- What it is for: five of these radiate from the hub cap of each drive wheel on a hospital wheelchair and give a dished metal wheel its spoked look.
- Datum: the wheel's axis, and the flat web behind the dish; heights count outward from the web.
- Hub cap: a flat ring at height 13 mm, from radius 58 to 72 mm, then a wall that drops at radius 72. The spoke is carried here.
- Dish: a polished cone that rises from 1.5 mm at radius 62 to 32.5 mm at radius 102. The cap lifts off by hand with its spokes, so they must not rub or rest on the cone.
- A clear cover leaves room up to height 40 mm.
- Load: wheel rotation at 125 rpm, and a cleaning cloth.
- 600 a year.

With no load to speak of, shape and price decide. At 600 a year a mould does not pay, so the spoke is printed in white PETG. It is a flat-sided slice 5 mm wide, printed lying on its flank without supports.

The inner end is a tongue about 3 mm thick, from radius 59 to 72.3 mm. It lies on the cap's ring and gives 13 x 5 = 65 mm² for glue. Behind the tongue the spoke steps down past the cap's wall with 0.3 mm of room, so the wall also locates it lengthwise.

From there it follows the cone out to radius 99 mm, with its underside 0.3 mm above the polished face. The cap can then seat and lift off without the spokes touching. Measured square to the cone, the spoke tapers from about 4 mm deep beside the hub cap to 3 mm at the tip, and its outer corners are rounded for the cloth.

The part in build123d (millimetres):

```python
"""Spoke."""

import math
from build123d import *

RIM_WEB = 6
RIM_OUT = 333
DISH_T = 1.5
DISH_FLAT_R = 62
DISH_RIM_R = 102
HUB_CAP_R = 72
DRIVE_X = 196
DRIVE_L = 50
GEARBOX_L = 50
PLAY = 0.3


def sin(a):
    return math.sin(math.radians(a))


def tan(a):
    return math.tan(math.radians(a))


def outline(*corners):
    """A face through corners (x, y) or (x, y, radius)."""
    points, arcs = [Vector(c[0], c[1]) for c in corners], []
    for k, (c, p) in enumerate(zip(corners, points)):
        a, b = (points[k - 1] - p).normalized(), (points[(k + 1) % len(points)] - p).normalized()
        r, half = (c[2] if len(c) > 2 else 0), a.get_angle(b) / 2
        arcs.append((p + a * (r / tan(half)), p + (a + b).normalized() * (r / sin(half) - r), p + b * (r / tan(half))) if r else (p, None, p))
    edges = []
    for (start, mid, end), following in zip(arcs, arcs[1:] + arcs[:1]):
        edges += [Edge.make_three_point_arc(start, mid, end)] if mid is not None else []
        edges += [Edge.make_line(end, following[0])] if (following[0] - end).length > 1e-6 else []
    return upward(Face(Wire(edges)))


def upward(face):
    return face if face.normal_at().Z > 0 else -face


def oblong(x0, x1, y0, y1, r=0):
    return outline((x0, y0, r), (x1, y0, r), (x1, y1, r), (x0, y1, r))


def pad(sketch, a, b, plane=Plane.XY, mode=Mode.ADD):
    extrude([f.moved(plane.offset(a).location) for f in sketch.faces()], amount=b - a, dir=plane.z_dir, mode=mode)


def turned(*corners, mode=Mode.ADD):
    """Revolves corners (radius, z) about Z; a third number chamfers that corner, a negative one rounds it."""
    out = []
    for k, c in enumerate(corners):
        if len(c) > 2 and c[2] > 0:
            out += [tuple(Vector(c[:2]) + (Vector(n[:2]) - Vector(c[:2])).normalized() * c[2])[:2] for n in (corners[k - 1], corners[(k + 1) % len(corners)])]
        else:
            out.append((c[0], c[1], -c[2]) if len(c) > 2 else c)
    revolve(outline(*out).moved(Plane.XZ.location), axis=Axis.Z, mode=mode)


DISH_X = DRIVE_X + DRIVE_L + GEARBOX_L + RIM_WEB  # the dish lies on the rim's web
DISH_DEEP = RIM_OUT - DISH_X


def dish_face(r):
    """Height of the dish's bright face over the rim's web."""
    return DISH_T + DISH_DEEP * (r - DISH_FLAT_R) / (DISH_RIM_R - DISH_FLAT_R)


HUB_CAP_TOP = 15

start, end = HUB_CAP_R + 0.3, DISH_RIM_R - 3
with BuildPart() as spoke:
    turned((start + 1, dish_face(start + 1) + PLAY), (end, dish_face(end) + PLAY, -0.5), (end - 1.8, dish_face(end) + 2.7, -0.8), (start + 2, HUB_CAP_TOP + 1.5), (59, HUB_CAP_TOP + 1), (59, HUB_CAP_TOP - 2), (start, HUB_CAP_TOP - 2), (start, dish_face(start + 1) + PLAY))
    pad(oblong(0, 120, -2.5, 2.5), 0, 50, mode=Mode.INTERSECT)

result = spoke.part
```
